This part joins an ankle drive to the plate under the patient's shoe, on either foot. Datum: the plate's top face, the foot's middle line, and the point below the ankle axis.

The drive's arm has a flat face 55 out from the middle line, with an M6 thread 66 below the axis and two 5 mm pins 11.5 either side, standing 7 inward. The axis must be settable at 80, 90, 100 and 110 above the plate. The plate reaches 45 out and has screw holes for M3 from below, 27 and 38 out, at 0 and 36 fore and aft. A 5 mm insole surrounds the part, a 2 mm liner covers insole and flange, and the shoe needs 47 from the middle line. A 3.2 mm sensor lead must get out from under the shoe and be tied.

Torque: 35 N m each stride, 92 at peak. 30 a year.

An angle bracket fits the space: a flange under the shoe and an upright outside it. The flange is 5 thick, flush with the insole, so the shoe feels no step. The upright is 7 thick, from 48 to 55 out.

Four rows of holes, 14 to 44 above the plate, set the height. Two pins carry the torque: 92 / 0.023 = 4.0 kN each, or 114 MPa on 5 x 7 mm. The M6 screw only clamps. On a plain inner face its button head misses the shoe's room: it is 3.3 high, the upright leaves 1, and so it presses 2.3 into the shoe. So the upright's inner face has a groove along the four M6 holes, 11.5 wide, 41.5 long and 3 deep. The head stands 0.3 out of it and stays 0.7 clear of the shoe's room. The groove leaves 4 under the head, and the screw is an M6 x 12, which reaches 8 into the arm. It ends short of the pin holes and of the inside corner, so the pins keep their full 7. The base is 88 long because the plate tries to peel off at one end. At 92 N m the worst M3 screw sees about 440 N. The upright tapers to 34 at the top, the rest being dead weight.

Bending a sheet would need a wide radius that pushes into the shoe. So I mill it from 7075-T6 with a 3 mm inside corner. Tunnels 4 x 3.8 under the flange lead the cable out through slots in the upright to tie holes. They are doubled fore and aft, so one bracket serves both feet.

The model, in OpenSCAD:

```openscad
// Foot bracket. x runs outward from the middle of the foot.

$fn = 96;

ANKLE_HEIGHT = 110;
CLEAR_6 = 6.6;
LEAD_IN = 0.5;
FIT = 0.02;
DOWEL_D = 5;
ARM_Z = -15;
ANKLE_SCREW_Y = 66;
ANKLE_PIN_X = 11.5;
ANKLE_LAP = 28;
TIE_HOLE = 3.4;
FOOT_IN = 70;  // the foot's middle, inward of the ankle housing
INSOLE_T = 5;
FOOT_BRACKET_T = 7;
FOOT_BRACKET_W = 88;
FOOT_BRACKET_TOP = 34;
FOOT_BRACKET_FROM = 22;
FOOT_BRACKET_R = 3;
FOOT_HEIGHTS = [80, 90, 100, 110];
TUNNEL_X = 24;  // the switches' lead passes under the bracket
TUNNEL_W = 4;
TUNNEL_H = 3.8;
TUNNEL_DOOR = 14;
FOOT_TIE = [20, 27];
FOOT_SCREWS = [for (x = [-36, 0, 36], y = [27, 38]) [x, y]];
HEAD_GROOVE_W = 11.5;  // sinks the M6 x 12 button screw's head, clear of the shoe
HEAD_GROOVE_DEPTH = 3;
EPS = 0.01;

module drill(points, d) {
    for (p = points)
        translate(p) cylinder(d = d, h = 4 * ANKLE_HEIGHT, center = true);
}

function xy(p) = [p[0], p[1]];
function unit(v) = v / norm(v);

// The arc that rounds corner p, between its neighbours a and b.
function arc(a, p, b) =
    let (
        r = p[2],
        u = unit(xy(a) - xy(p)),
        v = unit(xy(b) - xy(p)),
        half_angle = acos(u * v) / 2,
        centre = xy(p) + unit(u + v) * r / sin(half_angle),
        start = xy(p) + u * r / tan(half_angle) - centre,
        end = xy(p) + v * r / tan(half_angle) - centre,
        from = atan2(start[1], start[0]),
        turn = sign(cross(start, end)) * (180 - 2 * half_angle),
        steps = ceil($fn * abs(turn) / 360)
    )
    [for (i = [0:steps]) centre + r * [cos(from + turn * i / steps), sin(from + turn * i / steps)]];

// A polygon whose corners are x, y and, where rounded, a radius.
module outline(corners) {
    n = len(corners);
    polygon([for (i = [0:n - 1])
        each len(corners[i]) == 3
            ? arc(corners[(i + n - 1) % n], corners[i], corners[(i + 1) % n])
            : [corners[i]]]);
}

function about_y(half) = concat(half, [for (i = [len(half) - 1:-1:0])
    let (c = half[i]) len(c) == 3 ? [-c[0], c[1], c[2]] : [-c[0], c[1]]]);

// A slot along y; length is between the centres of its ends.
module slot(length, width) {
    hull()
        for (y = [-length / 2, length / 2])
            translate([0, y]) circle(d = width);
}

ANKLE_SCREW = [0, -ANKLE_SCREW_Y];
ANKLE_PINS = [for (x = [-ANKLE_PIN_X, ANKLE_PIN_X]) [x, -ANKLE_SCREW_Y]];
FOOT_BRACKET_SCREWS = [for (p = FOOT_SCREWS) [p[1], p[0]]];
FOOT_OUTER = FOOT_IN + ARM_Z;
FOOT_INNER = FOOT_OUTER - FOOT_BRACKET_T;
FOOT_TOP = ANKLE_HEIGHT - ANKLE_SCREW_Y + ANKLE_LAP / 2;
// four rows set the ankle's height
HEIGHT_HOLES = [for (height = FOOT_HEIGHTS) ANKLE_SCREW + [0, height]];
HEIGHT_PIN_HOLES = [for (height = FOOT_HEIGHTS, p = ANKLE_PINS) p + [0, height]];
FOOT_TIE_HOLES = [for (side = [-1, 1]) [side * FOOT_TIE[0], FOOT_TIE[1]]];

half = FOOT_BRACKET_W / 2;

// Stands a drawing up, its x along y and its y along z, at distance x.
module upright(x = FOOT_INNER) {
    translate([x, 0, 0]) rotate([90, 0, 90]) children();
}

module side() {
    outline(about_y([
        [half, 0],
        [half, INSOLE_T + FOOT_BRACKET_R + 2, 2],
        [FOOT_BRACKET_TOP / 2, FOOT_TOP, 8]
    ]));
}

module flange() {
    outline([
        [FOOT_BRACKET_FROM, 0],
        [FOOT_OUTER, 0],
        [FOOT_OUTER, INSOLE_T + FOOT_BRACKET_R + LEAD_IN],
        [FOOT_INNER, INSOLE_T + FOOT_BRACKET_R + LEAD_IN],
        [FOOT_INNER, INSOLE_T, FOOT_BRACKET_R],
        [FOOT_BRACKET_FROM, INSOLE_T]
    ]);
}

module flange_plan() {
    outline([
        [FOOT_BRACKET_FROM, -half, 6],
        [FOOT_OUTER + 1, -half],
        [FOOT_OUTER + 1, half],
        [FOOT_BRACKET_FROM, half, 6]
    ]);
}

difference() {
    union() {
        upright() linear_extrude(FOOT_BRACKET_T) side();
        intersection() {
            rotate([90, 0, 0]) linear_extrude(FOOT_BRACKET_W + 2, center = true) flange();
            translate([0, 0, -1]) linear_extrude(FOOT_TOP) flange_plan();
        }
    }
    for (y = [-TUNNEL_X, TUNNEL_X]) {
        translate([0, y - TUNNEL_W / 2, -EPS])
            cube([FOOT_OUTER + EPS, TUNNEL_W, TUNNEL_H + EPS]);
        upright(FOOT_INNER - FOOT_BRACKET_R - LEAD_IN)
            linear_extrude(2 * FOOT_BRACKET_T)
                translate([y, 0]) slot(2 * TUNNEL_DOOR - TUNNEL_W, TUNNEL_W);
    }
    upright(FOOT_INNER - EPS)
        linear_extrude(HEAD_GROOVE_DEPTH + EPS)
            translate([0, (FOOT_HEIGHTS[0] + FOOT_HEIGHTS[3]) / 2 - ANKLE_SCREW_Y])
                slot(FOOT_HEIGHTS[3] - FOOT_HEIGHTS[0], HEAD_GROOVE_W);
    drill(FOOT_BRACKET_SCREWS, 3);
    upright() {
        drill(HEIGHT_HOLES, CLEAR_6);
        drill(HEIGHT_PIN_HOLES, DOWEL_D + FIT);
        drill(FOOT_TIE_HOLES, TIE_HOLE);
    }
}
```
